- Keeps a 7 g pouch cell from rattling in its bay in a toy that flies, hits walls and falls 1.5 m.
- Datum: the cell's nose end face, 17 mm wide and 7.5 mm high.
- In front of that face is the bay's end wall, 1.4 mm away.
- At the other end of the cell a lip 1.2 mm high stops it. The pad must press the cell against this lip, so that the battery door carries none of the force.
- A child pushes the cell in by hand and must be able to take it out again: a light, springy push, without damage to the foil.
- The pad travels with the cell, and must not catch on the bay's walls.
- Volume: 200,000 a year.

A spring that lives against thin foil should be soft and flat, so I use self-adhesive foam. It is 2 mm thick when free, and the 1.4 mm gap squeezes it by a good quarter. That keeps the cell against its lip, and the foam still has room to give when the cell is pushed in or the toy hits a wall.

The pad is 14 x 6 mm on an end face of 17 x 7.5 mm. The margins of 1.5 mm at the sides and 0.75 mm above and below allow for hand placing, and for the foam to spread without touching the bay's walls. Corners rounded to 1 mm are less likely to lift.

It is die-cut from sheet with the adhesive already on, so fitting it is one press of a finger.

The model, in FreeCAD:

```python
"""Cell pad."""

import FreeCAD as App
import Part
from FreeCAD import Vector

CELL_W = 17
CELL_T = 7.5
PAD_W, PAD_H, PAD_T, PAD_ROUND = CELL_W - 3, CELL_T - 1.5, 2, 1  # the nose wall squeezes the foam by a good quarter; drawn at its free thickness

pad = Part.makeBox(PAD_H, PAD_W, PAD_T, Vector(-PAD_H / 2, -PAD_W / 2, 0))
upright = [e for e in pad.Edges if e.BoundBox.ZLength > PAD_T / 2]
pad = pad.makeFillet(PAD_ROUND, upright)

result = pad
Part.show(result)
```
